- Drives a model truck's rear axle and carries one end of it.
- Datum: the axle's shoulder, on its axis, z toward the wheel, mm.
- Axle: hexagon, 6 across flats, running on past the wheel's face.
- Pinion: module 1, 12 teeth, 20°, profile shift +0.3, at 17 centres, from z −2 to 5.7.
- Housing: PETG, plain bore 10.3 from z 6.5 to 13, its inner face taking thrust; 12.3 of free radius round the teeth.
- Wheel's inner face at z 19.
- Torque 0.029 N m at most, 218 rpm, either way; 2.4 N of wheel load.
- Greased, covered, not sealed.
- Two per truck, 300 a year.

Centres of 17 mm with a 12-tooth pinion leave 22 teeth. The pinion's profile is shifted out by 0.3, so this one is shifted in by 0.3 to keep those centres. The tip circle is then 23.4 mm, 0.6 mm inside the housing.

Gear, thrust collar and journal are one piece, so torque and wheel load need no joint between them. It is printed from PA12 powder with its axis upright, which keeps teeth and journal round and needs no supports. Nylon also runs well on greased PETG.

The teeth are 5.7 mm wide. They carry 0.029 / 0.011 = 2.6 N. At the tip, 2.25 mm above a root 1.31 mm thick, this bends a tooth with 6 × 2.6 × 2.25 / (5.7 × 1.31²) = 3.6 MPa, far below the 45 MPa or so at which printed PA12 breaks. The 10 mm journal reaches z 18.8, 0.2 mm short of the wheel. Its hexagon bore is 6.2 mm across flats, slides onto the axle and leaves 1.4 mm of wall at the corners. A 13 mm collar runs against the housing.

The part in build123d (millimetres):

```python
"""Axle gear."""

import math
from build123d import *

SIDES = (1, -1)
UP = (0, 0, 1)
ADD = Mode.ADD
CUT = Mode.SUBTRACT
FOOT = (Align.CENTER, Align.CENTER, Align.MIN)
PUSH = 0.2
RUN = 0.3
LEAD = 0.4
REAR_RIM_X = 34.5
MODULE = 1
GEAR_TEETH = 22
SHIFT = 0.3
BACKLASH = 0.3
HEX, JOURNAL, THRUST_D, GEAR_X, GEAR_W, BEARING_X = 6, 10, 13, 15.5, 5.7, 22


def facing(at, way):
    return Plane(origin=at, z_dir=way).location


def boss(at, way, d, length):
    with Locations(facing(at, way)):
        Cylinder(d / 2, length, align=FOOT)


def peg(at, way, d, length):
    """A pin with a lead-in at its tip."""
    boss(at, way, d, length - LEAD)
    with Locations(facing(Vector(at) + Vector(way) * (length - LEAD), way)):
        Cone(d / 2, d / 2 - LEAD, LEAD, align=FOOT)


def along_z(sketch, z0, z1, mode=ADD):
    """Extrudes a plan, drawn in (x, y)."""
    return extrude(Plane.XY.offset(z0) * sketch, z1 - z0, dir=UP, mode=mode)


def hexagon(across):
    return RegularPolygon(across / 2, 6, major_radius=False)


def hex_bore(depth):
    """Seat for the axle's 6 mm hexagon, with a lead-in at z = 0."""
    with BuildSketch() as seat:
        hexagon(HEX + PUSH)
    along_z(seat.sketch, 0, depth, CUT)
    Cone(3.7, 3, 0.7, align=FOOT, mode=CUT)


def gear_outline(count, shift, phase):
    """Involute teeth of 20 degrees; the first lies on +x, turned by phase."""
    pitch, slope = MODULE * count / 2, math.radians(20)
    base, tip, root = pitch * math.cos(slope), pitch + (1 + shift) * MODULE, pitch - (1.25 - shift) * MODULE
    thickness = (math.pi / 2 + 2 * shift * math.tan(slope)) * MODULE - BACKLASH / 2

    def half_angle(r):
        involute = [math.tan(a) - a for a in (math.acos(base / pitch), math.acos(base / max(r, base)))]
        return math.degrees(thickness / (2 * pitch) + involute[0] - involute[1])

    def point(r, angle):
        return r * math.cos(math.radians(angle)), r * math.sin(math.radians(angle))

    radii, step = [base + (tip - base) * (k / 4) ** 1.5 for k in range(5)], 360 / count
    with BuildSketch() as teeth:
        with BuildLine():
            for middle in (phase + k * step for k in range(count)):
                for side in SIDES:
                    Line(point(root, middle + side * half_angle(base)), point(base, middle + side * half_angle(base)))
                    Spline([point(r, middle + side * half_angle(r)) for r in radii])
                ThreePointArc(*(point(tip, middle + side * half_angle(tip)) for side in (-1, 0, 1)))
                ThreePointArc(*(point(root, middle + a) for a in (half_angle(base), step / 2, step - half_angle(base))))
        make_face()
    return teeth.sketch


def journal():
    """Thrust face, journal and hexagon bore, rising from the axle's shoulder at z = 0."""
    length = REAR_RIM_X - PUSH - GEAR_X
    boss((0, 0, GEAR_W), UP, THRUST_D, BEARING_X - RUN - GEAR_X - GEAR_W)
    peg((0, 0, 0), UP, JOURNAL, length)
    hex_bore(length)


with BuildPart() as gear:
    along_z(gear_outline(GEAR_TEETH, -SHIFT, 0), 0, GEAR_W)
    journal()

result = gear.part
```
